The encoder of a servo motor is driven through a floating slider, and this piece links the motor's shaft to that slider. The shaft ends in a stub 8.03 h6 across and 8 long, with a flat 3.2 from the axis, behind a shoulder of 20. Measured from the stub's end, the slider's face lies 0.4 away; its two tenons are 4 wide in use (4.03 to 4.11 when free, one flank being a sprung leaf), reach 3.2 past the stub's end toward the shoulder, and span radius 10.4 to 14. They must slide along a diameter without play, so each flank has to lie within 0.01 of its place. The load is under 2 N a tenon at up to 3000 rpm and about 100 °C. In assembly a bracket with a 36 bore passes over it. Yearly need: 20,000.

Accuracy matters here, not strength. The piece is two arms on a boss, pressed and sintered in steel, because the outline and D-shaped bore come straight from the die.

The arms reach radius 15, past the tenons and well inside the 36 bore. They are 7.5 wide and 4 thick. Each has a slot 4 wide, open at its end and starting at radius 8, so the tenon can shift inward. Sintering alone won't hold 0.01, so the slots are milled to width. Their mouths are broken by 0.4 to lead the tenons in.

A boss 13 across and 4 long brings the hub to 8, the length of the stub, and bears on the shoulder. The bore is sized to 8 H7, 0.006 to 0.030 tight on the stub, and its flat sets the angle.

CAD program (build123d, mm):

```python
"""Coupling hub."""

from build123d import *

HUB_D, HUB_T, ARM_R, ARM_W, FORK_W, FORK_AT, FORK_LEAD = 15, 4, 15, 7.5, 4, 8, 0.4
MOTOR_HUB, ENCODER_HUB = (8, 13, 4), (7, 11.2, 3)  # bore, and diameter and length of the boss
HUB_FLAT = 0.8


def rounded(points):
    """A polygon; a third number is the radius of that corner."""
    with BuildSketch() as shape:
        Polygon(*[p[:2] for p in points], align=None)
        for x, y, radius in (p for p in points if len(p) == 3):
            fillet(shape.vertices().sort_by_distance((x, y, 0))[0], radius)
    return shape.sketch


def half_section(points):
    """A section of (radius, z), to be revolved about Z."""
    return Plane.XZ * rounded(points)


def forks(width):
    with BuildSketch() as shape:
        with PolarLocations(ARM_R + 1, 2):
            SlotOverall(2 * (ARM_R + 1 - FORK_AT) + width - FORK_W, width)
    return shape.sketch


def hub_outline(sizes, fork):
    """The motor's hub, made here, has two arms. The encoder's, at the slider's other face, is a full disc."""
    with BuildSketch() as shape:
        if sizes == ENCODER_HUB:
            Circle(ARM_R)
        else:
            Circle(HUB_D / 2)
            RectangleRounded(2 * ARM_R, ARM_W, 0.8)
        add(forks(fork), mode=Mode.SUBTRACT)
    return shape.sketch


def hub_bore(d):
    with BuildSketch() as shape:
        Circle(d / 2)
        with Locations((0, HUB_FLAT - d / 2)):
            Rectangle(d, d, align=(Align.CENTER, Align.MAX), mode=Mode.SUBTRACT)
    return shape.sketch


def pressed_hub(sizes, stock=0):
    """One half of an Oldham coupling: two forks, and a boss that bears on a shoulder. stock: left in forks and bore."""
    bore, boss_d, boss_l = sizes
    top = HUB_T + boss_l
    with BuildPart() as hub:
        extrude(hub_outline(sizes, FORK_W - stock), amount=HUB_T)
        Cylinder(boss_d / 2, top, align=(Align.CENTER, Align.CENTER, Align.MIN))
        extrude(hub_bore(bore - stock), amount=top, mode=Mode.SUBTRACT)
        # a lead-in, with a land for its punch
        revolve(half_section([(0, top), (bore / 2 + 0.6, top), (bore / 2 + 0.25, top - 0.4), (0, top - 0.4)]), Axis.Z, mode=Mode.SUBTRACT)
    return hub.part


sizes = MOTOR_HUB

with BuildPart() as hub:
    add(pressed_hub(sizes))
    extrude(forks(FORK_W + 2 * FORK_LEAD), amount=FORK_LEAD + 0.2, taper=45, mode=Mode.SUBTRACT)

result = hub.part
```
